- Covers three openings onto live 400 V bars whenever a switchgear drawer is out.
- Datum: centre of the middle opening, x to the right. Openings are 27 wide and 47 high, at x = -60, 0 and 60.
- It slides 30 sideways in a channel 60.6 high and 6.6 deep, from x = -108.1 to 156.2. Left is shut, right is open.
- A pocket 6.6 high runs on to x = 180.1 for a return spring, 5.6 outside and 4.4 inside. The spring is 24 long when open and pushes left with 3 to 14 N.
- The drawer's steel cam, 2 thick, enters at mid-height. Its tip is at x = 106; fully in, it fills 106 to 142 and must have pushed the part open.
- It must insulate and not feed a fire.
- 5,600 a year.

A sliding plate with three windows that match the openings needs only 30 of travel. The webs between the windows are 33 wide, so they cover a 27 opening with 3 to spare on each side.

Flame-retardant polycarbonate insulates, and at 5,600 a year a mould gives windows, slot and spring seat in one shot. The floor is 2.5 thick, with a rim along the top, bottom and right end. That makes the plate 6.3 deep and 60 high, with 0.15 of play on each face and 0.3 above and below.

The cam works in a slot 39 x 10 whose right edge stands at x = 142 when open. When shut, the slot's left end shows as a 0.5 slit at the edge of the right-hand opening.

A tongue 3.2 x 2.2 carries the spring inside its bore. It is 20 long, so it stops 4 short of the pocket's end when open.

The model, in FreeCAD:

```python
"""Shutter, drawn open. The tongue at its end carries the spring.

x = 0 lies 140 to the left of the middle opening's centre, which is at x = IN_X.
z = 0 is the channel's face toward the bars, and z points to the drawer.
"""

import math

import FreeCAD as App
import Part
from FreeCAD import Vector

DRAFT, LEAST_DRAFT = 1, 0.5
SKIN = 2.5
POLE = 60
IN_X = 140
POLES = (-POLE, 0, POLE)
SHUTTER_WINDOW = (27, 47)
SHUTTER_HIGH = 60
SHUTTER_SPAN = (62, 296)
SHUTTER_ROOM = 6.6
SHUTTER_PLAY = 0.15
SHUTTER_TONGUE, TONGUE_LONG, TONGUE_WIDE = (2.2, 4.4), 20, 3.2
CAM_SLIT = 10
CAM_SPAN = (246, 282)
CAM_PLAY = 3


def field(u0, u1, v0, v1, z, radius=0):
    """The outline of a rectangle at height z; radius rounds its corners."""
    if not radius:
        corners = [(u0, v0), (u1, v0), (u1, v1), (u0, v1), (u0, v0)]
        return Part.makePolygon([Vector(x, y, z) for x, y in corners])
    r, up = radius, Vector(0, 0, 1)
    return Part.Wire([
        Part.makeLine(Vector(u0 + r, v0, z), Vector(u1 - r, v0, z)),
        Part.makeCircle(r, Vector(u1 - r, v0 + r, z), up, 270, 360),
        Part.makeLine(Vector(u1, v0 + r, z), Vector(u1, v1 - r, z)),
        Part.makeCircle(r, Vector(u1 - r, v1 - r, z), up, 0, 90),
        Part.makeLine(Vector(u1 - r, v1, z), Vector(u0 + r, v1, z)),
        Part.makeCircle(r, Vector(u0 + r, v1 - r, z), up, 90, 180),
        Part.makeLine(Vector(u0, v1 - r, z), Vector(u0, v0 + r, z)),
        Part.makeCircle(r, Vector(u0 + r, v0 + r, z), up, 180, 270),
    ])


def pad(u0, u1, v0, v1, start, end, radius=0):
    """Extrudes a rectangle from z = start to z = end."""
    return Part.Face(field(u0, u1, v0, v1, start, radius)).extrude(Vector(0, 0, end - start))


def drafted(u0, u1, v0, v1, start, end, draft=DRAFT, radius=0):
    """Extrudes a rectangle from z = start to z = end, narrowing on the way."""
    inset = abs(end - start) * math.tan(math.radians(draft))
    wide = field(u0, u1, v0, v1, start, radius)
    narrow = field(u0 + inset, u1 - inset, v0 + inset, v1 - inset, end, radius - inset if radius else 0)
    return Part.makeLoft([wide, narrow], True, True)


def pole_windows(wide, high, start, end, radius=0, middle=0):
    return [
        pad(middle + x - wide / 2, middle + x + wide / 2, -high / 2, high / 2, start, end, radius)
        for x in POLES
    ]


(left, right), half, top = SHUTTER_SPAN, SHUTTER_HIGH / 2, SHUTTER_ROOM - SHUTTER_PLAY

shutter = pad(left, right, -half, half, SHUTTER_PLAY, SHUTTER_TONGUE[0], 1)
shutter = shutter.fuse(drafted(left, right, -half, half, SHUTTER_TONGUE[0], top, LEAST_DRAFT, 1))
shutter = shutter.fuse(
    pad(right - 2, right + TONGUE_LONG, -TONGUE_WIDE / 2, TONGUE_WIDE / 2, *SHUTTER_TONGUE, 1)
).removeSplitter()
shutter = shutter.cut(drafted(left - SKIN, right - SKIN, SKIN - half, half - SKIN, top, SHUTTER_PLAY + SKIN))
for window in pole_windows(*SHUTTER_WINDOW, 0, top, 2, IN_X):
    shutter = shutter.cut(window)
shutter = shutter.cut(pad(CAM_SPAN[0] - CAM_PLAY, CAM_SPAN[1], -CAM_SLIT / 2, CAM_SLIT / 2, 0, top))

result = shutter.removeSplitter()
Part.show(result)
```
